- One of two crossed levers in needle-nose pliers: it carries a jaw, a cutting edge and a handle.
- Datum: pivot axis, tool mid-plane, centreline when shut.
- Mating lever: a 23.5 mm disc below the mid-plane, turning 51°. Its jaw meets this one on the centreline; its edge lies 5.5 mm below the mid-plane, up to 28 mm ahead. Its tip is at 70.5 mm, with 0.8 mm pitch teeth on the front 23 mm.
- Pivot pin, fixed to this lever: 7 mm shank, 9.97 mm shoulder bearing 0.02 mm above the mid-plane, far end flush at 6.35 mm, spread to 10 mm.
- Moulded handle, 18 mm thick: spans 8 to 21 mm off the centreline at 57 mm behind the pivot, 13 to 25.5 mm at 85 mm, 10 to 22 mm at 126 mm; ends at 147 mm.
- Load: 500 N at 100 mm behind; hard wire 12 mm ahead.
- Damp, oily, knocked about.
- 200,000 a year.

The wire pushes back with 500 × 100 / 12 = 4,170 N close to the pivot, while a tip that gets knocked about must not be brittle. I forge 42CrMo4, temper it to 45 HRC and induction-harden only the knife, to 56 HRC.

- **Joint:** the lever is 6.33 mm thick here. Its recess has an 11.85 mm radius, 0.1 mm clear of the mating disc. A 7 mm hole with a 90° countersink takes the pin's spread end.
- **Knife:** 45° and 40° bevels leave an 85° wedge. The pocket opens on the upper face, away from the edge, and gives offcuts room.
- **Root:** a round-floored slot runs 3.2 mm past the lap face, which removes the sharp corner nearest the knife.
- **Jaw:** it tapers towards the tip. The teeth have 0.1 mm root radii and are relieved rearwards, so the tip grips first.
- **Tang:** 9.5 mm thick, it bends outwards and back inside the handle, which locks the moulding on.

Forged faces have at least 5° of draft, except where the jaw's back rounds over the parting; the jaw face and rim are broached.

The part in build123d (millimetres):

```python
"""Upper lever."""

from functools import cache
from math import radians, tan
from build123d import *

FACE = 12.7 / 2  # mid-plane to each side face
DISC_R = 11.75
SEAM = 0.1  # between a disc and the other lever's shoulder
LAP = 0.02  # mid-plane to each lap face: half the joint's end play
NECK_GAP, NECK_END = 1.4, -28  # the neck's inner face: from the centre line, and where it runs out
HEEL_ANGLE, NECK_ANGLE = 58, 245  # where jaw and neck end beside the other lever's disc
RIM_ANGLES = 70.7, 253.5  # centres of the rim's round ends, which stop the other lever
STOP_R, ROOT_R = 1.5, 0.5  # those ends and the neck's nose, and the corner between neck and rim
DRAFT, INNER_DRAFT, FORGED_R = 5, 7, 2
STOCK, JAW_STOCK = 1, 1.8  # on the side faces, and on the jaw face at the parting
CHANNEL_W, CHANNEL_ANGLE = 17.5, 122  # the lap recess as forged
NECK = [(0, 0), (-23.5, -0.8), (-22, -7.8), (-7.3, -12.9), (0, -9.5)]
NECK_SLOPE = Plane(origin=(-21.5, -NECK_GAP, FACE), z_dir=(-1, -0.2, 1))  # from the side face down to the shank
NOSE = 70.5  # pivot to tip
JAW = [(3, 12, 7, 1.5), (20, 9.8, 7, 2.1), (37, 7.8, 7.1, 3.6), (54, 5.3, 5.7, 4.3), (NOSE + STOCK, 1.4, 1.3, 1.1)]
CROWN = 6  # radius of the jaw's smooth back, in half widths between its corners
TANG = [(-9, 1, 11.7), (-21, 0.7, 11.5), (-32, 2.6, 12), (-44, 6.6, 14.3), (-56, 10.6, 17.7), (-70, 13.5, 20.9),
        (-85, 15.1, 22.5), (-100, 14.5, 21.7), (-114, 12.9, 19.7), (-128, 12.6, 19.4), (-144, 14.3, 19.8)]
TANG_END, TANG_HALF = -143.5, 4.75
TANG_RADII = 2, 1.5  # outer and inner corners
POCKET_X, POCKET_L, POCKET_W = 21.2, 18.6, 8
POCKET_FLAT = 15  # length of the mouth's straight sides
MOUTH_DEPTH, MOUTH_ANGLE, MOUTH_R = 4.5, 25, 1
HOLLOW_L, HOLLOW_W, HOLLOW_R = 17.6, 7, 2.3  # the oval under the mouth, at the side face, and radius of its ends
FLOOR_Z, FLOOR_R = 4, 1  # beyond the mid-plane, on the side away from the mouth
THROAT_X, THROAT_D = 13.6, 4  # the pocket's rear end is milled round, so that a wire lies against the discs
HORN_X, HORN_Y, HORN_R = 11.5, 2.2, 1.5  # the round-floored slot that blunts the upper lever's shoulder beside the throat
HORN_Z = 1.2, -2.1  # centres of its ends; it runs on past the lap face and relieves the shoulder's corner
KNIFE_FROM, KNIFE_TO = 12, 28  # centres of the round ends of the groove behind the edge; the edge runs back to the disc
EDGE_Z, LAND = 5.5, 0.1  # the edge from the mid-plane, and its width
INNER_BEVEL = 2  # depth of the 45 degree groove behind the edge, and radius of its ends
OUTER_BEVEL = 40  # degrees
EDGE_SET = 0.03  # degrees about the pivot
RELIEF, TOOTH_RELIEF = 0.06, 0.12  # between knife and teeth, and at the rearmost tooth
TEETH, TOOTH_PITCH, TOOTH_R = 29, 0.8, 0.1  # 90 degree teeth, which mesh with those of the other jaw
TAIL_D, UPSET_D = 7, 10


def polar(radius, angle):
    return Vector(radius, 0).rotate(Axis.Z, angle)


def forged_section(x, y0, y1, half, r0, r1, crown=0):
    """A section across x with draft to both sides of the parting, and round corners. crown: radius over the parting at y1."""
    lean = half * tan(radians(DRAFT))
    with BuildSketch() as section:
        Polygon((y0, 0), (y0 + lean, -half), (y1 - lean, -half), (y1, 0), (y1 - lean, half), (y0 + lean, half), align=None)
        for y, r in ((y0 + lean, r0), (y1 - lean, r1)):
            fillet([v for v in section.vertices() if abs(v.X - y) < 1e-6], r)
        if crown:
            fillet(section.vertices().sort_by(Axis.X)[-1], crown)
    return Plane.YZ.offset(x) * section.face()


@cache
def tang():
    with BuildPart() as part:
        loft([forged_section(x, -outer, -inner, TANG_HALF, *TANG_RADII) for x, inner, outer in TANG])
        for side in (1, -1):  # draft on its end
            split(bisect_by=Plane((TANG_END, 0, 0), z_dir=(1, 0, side * tan(radians(2 * DRAFT)))))
    return part.part


@cache
def forging():
    """The blank of both levers without its pocket: jaw at +y, tang at -y."""
    with BuildPart() as part:
        with BuildSketch() as joint:
            Circle(DISC_R + STOCK / 2)
            Polygon(*NECK, align=None)
            offset(amount=FACE * tan(radians(DRAFT)), kind=Kind.INTERSECTION)
            fillet(joint.vertices().sort_by_distance((0, 0, 0))[-3:], FORGED_R)
        extrude(amount=FACE + STOCK, taper=DRAFT)
        split(bisect_by=NECK_SLOPE, keep=Keep.BOTTOM)
        mirror(about=Plane.XY)
        loft([forged_section(x, -JAW_STOCK, back, half, STOCK, r, CROWN * (half - r)) for x, back, half, r in JAW])
        add(tang())
        with BuildSketch(Plane.YZ.rotated((0, 0, CHANNEL_ANGLE))) as channel:
            with Locations((0, -STOCK)):
                Trapezoid(CHANNEL_W, FACE + STOCK, 90 - INNER_DRAFT, align=(Align.CENTER, Align.MAX))
            fillet(channel.vertices().group_by(Axis.Y)[-1], FORGED_R)
        extrude(amount=2 * DISC_R, both=True, mode=Mode.SUBTRACT)
    return part.part


@cache
def pocket():
    """The forged pocket over the knives, with its mouth at +z."""
    half = [(POCKET_L / 2, 0), (POCKET_FLAT / 2, POCKET_W / 2), (-POCKET_FLAT / 2, POCKET_W / 2)]
    run, bulge = HOLLOW_L / 2 - HOLLOW_R, HOLLOW_W / 2 - HOLLOW_R
    with BuildPart() as room:
        with BuildSketch(Plane.XY.offset(FACE + STOCK)):
            Polygon(*half, *[(-x, -y) for x, y in half], align=None)
            offset(amount=STOCK * tan(radians(MOUTH_ANGLE)), kind=Kind.INTERSECTION)
        extrude(amount=-STOCK - MOUTH_DEPTH, taper=MOUTH_ANGLE)
        fillet(room.edges().group_by(Axis.Z)[1], MOUTH_R)
        with BuildSketch(Plane.XY.offset(FACE)):
            for y in (bulge, -bulge):
                SlotArc(Edge.make_three_point_arc((-run, 0), (0, y), (run, 0)), 2 * HOLLOW_R)
        extrude(amount=-FACE - FLOOR_Z, taper=INNER_DRAFT)
        fillet(room.faces().sort_by(Axis.Z)[0].edges(), FLOOR_R)
    return Pos(X=POCKET_X) * room.part


@cache
def knife_room():
    """Throat and both bevels of the knife, with the pocket's mouth at +z."""
    groove, outer = INNER_BEVEL - EDGE_Z, -EDGE_Z - LAND
    with BuildPart() as room:
        with BuildSketch(Plane.XY.offset(-FLOOR_Z)):
            with Locations((THROAT_X, 0)):
                Circle(THROAT_D / 2)
        extrude(amount=FLOOR_Z + FACE)
        # The inner bevel's cutter reaches the knife's root through the lap recess
        with BuildSketch(Plane.YZ.offset(KNIFE_FROM)) as half:
            Polygon((INNER_BEVEL, groove), (0, -EDGE_Z), (-DISC_R, -EDGE_Z), (-DISC_R, groove), align=None)
        end = revolve(axis=Axis((KNIFE_FROM, 0, groove), (0, 1, 0)))
        add(Pos(X=KNIFE_TO - KNIFE_FROM) * end)
        extrude(half.sketch + half.sketch.mirror(Plane.XY.offset(groove)), KNIFE_TO - KNIFE_FROM, dir=(1, 0, 0))
        with BuildSketch(Plane.YZ.offset(KNIFE_TO)):
            Polygon((0, outer), (0, -FACE), ((FACE + outer) / tan(radians(OUTER_BEVEL)), -FACE), align=None)
        extrude(amount=DISC_R - SEAM - KNIFE_TO)
    return room.part


def horn_room():
    """The slot across the upper lever's lap face, cut from the jaw face through the rim of the disc."""
    with BuildPart() as room:
        with BuildSketch(Plane.XZ.offset(-HORN_Y)):
            SlotArc(Edge.make_line(*[(HORN_X, z) for z in HORN_Z]), THROAT_D)
        extrude(amount=DISC_R)
        fillet(room.faces().sort_by(Axis.Y)[-1].edges(), HORN_R)
    return room.part


def lap_recess(stock=0):
    """Room for the other lever's disc, open to both sides between jaw and neck. stock: left on the shoulders."""
    far = -NECK_END
    heel, neck = polar(far, HEEL_ANGLE), polar(far, NECK_ANGLE)
    with BuildSketch() as sketch:
        Circle(DISC_R + SEAM - stock)
        Polygon((0, 0), heel, (-far, heel.Y), (-far, -NECK_GAP), (0, -NECK_GAP), align=None)
        Polygon((0, 0), neck, (far, neck.Y), (far, -STOCK / 2), (0, -STOCK / 2), align=None)
        fillet(sketch.vertices().sort_by_distance(polar(DISC_R, NECK_ANGLE))[0], STOP_R)
    return sketch.face()


def rim_room(angle, *corners):
    """The room beside the disc, from the rim's round end at that angle counterclockwise through these corners."""
    with BuildSketch() as sketch:
        Polygon((0, 0), polar(2 * DISC_R, angle), *corners, align=None)
        Circle(DISC_R, mode=Mode.SUBTRACT)
        with Locations(polar(DISC_R + STOP_R, angle)):
            Circle(STOP_R)
    return sketch.face()


def neck_room():
    """Clears the rim behind the pivot, and the neck's inner face."""
    with BuildSketch() as sketch:
        add(rim_room(RIM_ANGLES[0], (NECK_END, 2 * DISC_R), (NECK_END, -NECK_GAP), (0, -NECK_GAP)))
        fillet(sketch.vertices().sort_by_distance((-DISC_R, -NECK_GAP))[0], ROOT_R)
    return sketch.face()


def jaw_room(side, stock=0):
    """Clears the rim ahead of the pivot, the tip and the jaw face. side: shifts the teeth by half a pitch. stock: left on the edge."""
    end, half = NOSE + 2 * JAW_STOCK, TOOTH_PITCH / 2
    teeth = [(NOSE - (k + 0.5) * half, TOOTH_RELIEF * k / (2 * TEETH) + side * (-1)**k * half / 2) for k in range(2 * TEETH)]
    plain = [(NOSE - TEETH * TOOTH_PITCH, RELIEF), (KNIFE_TO, RELIEF)]
    edge = [(x, x * tan(radians(EDGE_SET)) - stock) for x in (KNIFE_TO, DISC_R / 2)]
    with BuildSketch() as sketch:
        add(rim_room(RIM_ANGLES[1], (end, -2 * DISC_R), (end, FACE), (NOSE, FACE), (NOSE, 0), *teeth, *plain, *edge))
        fillet([v for v in sketch.vertices() if teeth[-1][0] - TOOTH_R < v.X < NOSE - TOOTH_R], TOOTH_R)
    return sketch.face()


def pocket_side(room, side):
    return room if side > 0 else room.mirror(Plane.XY)


def lever_body(side):
    """Disc at +z, lap recess at -z. side: 1 if the pocket opens beside the disc, -1 beside the lap recess."""
    with BuildPart() as lever:
        add(forging())
        add(pocket_side(pocket(), side), mode=Mode.SUBTRACT)
        for plane in (Plane.XY.offset(FACE), Plane.YX.offset(FACE)):
            split(bisect_by=plane, keep=Keep.BOTTOM)
        extrude(Pos(Z=LAP) * lap_recess(), 2 * FACE, dir=(0, 0, -1), mode=Mode.SUBTRACT)
        for room in (neck_room(), jaw_room(side)):
            extrude(Pos(Z=-2 * FACE) * room, 4 * FACE, mode=Mode.SUBTRACT)
        add(pocket_side(knife_room(), side), mode=Mode.SUBTRACT)
    return lever.part


with BuildPart() as lever:
    add(lever_body(1))
    add(horn_room(), mode=Mode.SUBTRACT)
    with Locations((0, 0, FACE)):
        CounterSinkHole(TAIL_D / 2, UPSET_D / 2, counter_sink_angle=90)

result = lever.part
```
